- A 26 g toy quadcopter lands on four of these, one under each motor; 400,000 a year.
- Datum: floor, on the leg's vertical axis.
- Leg: a 6.35 mm bore above 6.7 mm height; below it a 4.2 mm hole down to the leg's end at 4.3 mm. The part is fitted from above and must stay in when the craft is picked up.
- A rib in the bore, on the side toward the craft's arm, is 1.2 mm wide, reaches to 2.55 mm from the axis and ends at 9.35 mm.
- Motor: comes down afterwards; its steel rim, 5.5 to 6 mm in diameter, stands at 11.5 mm.
- Two 0.55 mm motor leads drop from the rim's middle and turn toward the arm at 10.2 mm, 0.8 mm either side of centre.
- Load: 10 N upward in a 2 m/s landing, on hard indoor floors.

It must cushion a landing and also pass a hole smaller than itself, so it is moulded in soft TPE. The 4.8 mm ball squeezes through the 4.2 mm hole, 0.3 mm a side, and springs out below. A narrow core running down into the ball gives it room to fold inward.

Above the hole a 6.2 mm stem rests on the ledge at 6.7 mm, so the foot can't drop through. The stem's top stands at 11.5 mm, right under the motor's rim, and passes the landing force to it. After about 0.7 mm of squeeze the ball also bears on the leg's end. How far the narrow steel rim sinks into the stem at 10 N needs a test.

The stem is hollow for the leads, with a 2.6 mm slot from 9.2 mm up to let them out. A 1.4 mm groove below the slot fits over the leg's rib, so the slot can only face the arm.

The part in build123d (millimetres):

```python
"""Foot."""

import math
from functools import cache
from build123d import *

SEAM = 17.8  # shell joint above the floor
DRAFT = 1
POD_EDGE = 0.3
POD_STEP = 0.2
MOTOR_SEAT = 8.7  # top of the motor's can above the shell joint
FOOT_SEAT = -11.1
FOOT_KEY_W = 1.2
FOOT_KEY_R = 2.55
MOTOR_L = 15
MOTOR_Z = SEAM + MOTOR_SEAT
BALL_D, FOOT_NECK_D = 4.8, 4.1
STEM_D, FOOT_CORE_D, FOOT_CORE_Z = 6.2, 3.5, 6.9
FOOT_SLOT_W, FOOT_SLOT_Z = 2.6, 9.2  # way for the motor leads
FOOT_KEY_PLAY = 0.1  # round the leg's rib


def turned(points, rounded=(), radius=POD_EDGE, steps=()):
    """A ring or plug about z from (r, z) corners; those numbered in rounded get a radius, and those in steps a small one."""
    with BuildPart() as part:
        with BuildSketch(Plane.XZ) as profile:
            Polygon(*points, align=None)
            for corners, r in ((rounded, radius), (steps, POD_STEP)):
                if corners:
                    fillet([profile.vertices().sort_by_distance((*points[k], 0))[0] for k in corners], r)
        revolve(axis=Axis.Z)
    return part.part


def drafted(x, y, z0, z1, radius=0.0, draft=DRAFT):
    """A block over the spans x and y at z0 that narrows toward z1."""
    with BuildPart() as block:
        with BuildSketch(Plane.XY.offset(z0)):
            with Locations((sum(x) / 2, sum(y) / 2)):
                if radius:
                    RectangleRounded(abs(x[1] - x[0]), abs(y[1] - y[0]), radius)
                else:
                    Rectangle(abs(x[1] - x[0]), abs(y[1] - y[0]))
        extrude(amount=abs(z1 - z0), dir=(0, 0, math.copysign(1, z1 - z0)), taper=draft)
    return block.part


def across(width, middle=0.0):
    return (middle - width / 2, middle + width / 2)


@cache
def foot_outside():
    """Ball, neck and stem; the groove under the stem's slot takes the leg's rib."""
    r, shoulder, top = BALL_D / 2, SEAM + FOOT_SEAT, MOTOR_Z - MOTOR_L
    waist = r + math.sqrt(r * r - (FOOT_NECK_D / 2) ** 2)
    with BuildPart() as foot:
        with BuildSketch(Plane.XZ):
            with BuildLine():
                ThreePointArc((0, 0), (r, r), (FOOT_NECK_D / 2, waist))
                Polyline((FOOT_NECK_D / 2, waist), (FOOT_NECK_D / 2 + 0.03, shoulder), (STEM_D / 2 - 0.05, shoulder), (STEM_D / 2, top), (0, top), (0, 0))
            make_face()
        revolve(axis=Axis.Z)
        add(drafted((-STEM_D / 2 - 0.4, FOOT_KEY_PLAY - FOOT_KEY_R), across(FOOT_KEY_W + 2 * FOOT_KEY_PLAY), shoulder - 0.1, FOOT_SLOT_Z + 0.2, draft=0.6), mode=Mode.SUBTRACT)
    return foot.part


@cache
def foot_room():
    """The stem is hollow, and slotted toward the arm for the motor's leads."""
    top, r = MOTOR_Z - MOTOR_L, FOOT_CORE_D / 2
    with BuildPart() as room:
        add(turned([(0, BALL_D / 2 - 0.6), (0.9, BALL_D / 2 - 0.6), (1, FOOT_CORE_Z), (r - 0.07, FOOT_CORE_Z + 1), (r, top), (0, top)], rounded=(1,), radius=0.6))
        add(drafted((-STEM_D / 2 - 0.4, 0), across(FOOT_SLOT_W), top, FOOT_SLOT_Z))
    return room.part


with BuildPart() as foot:
    add(foot_outside())
    add(foot_room(), mode=Mode.SUBTRACT)

result = foot.part
```
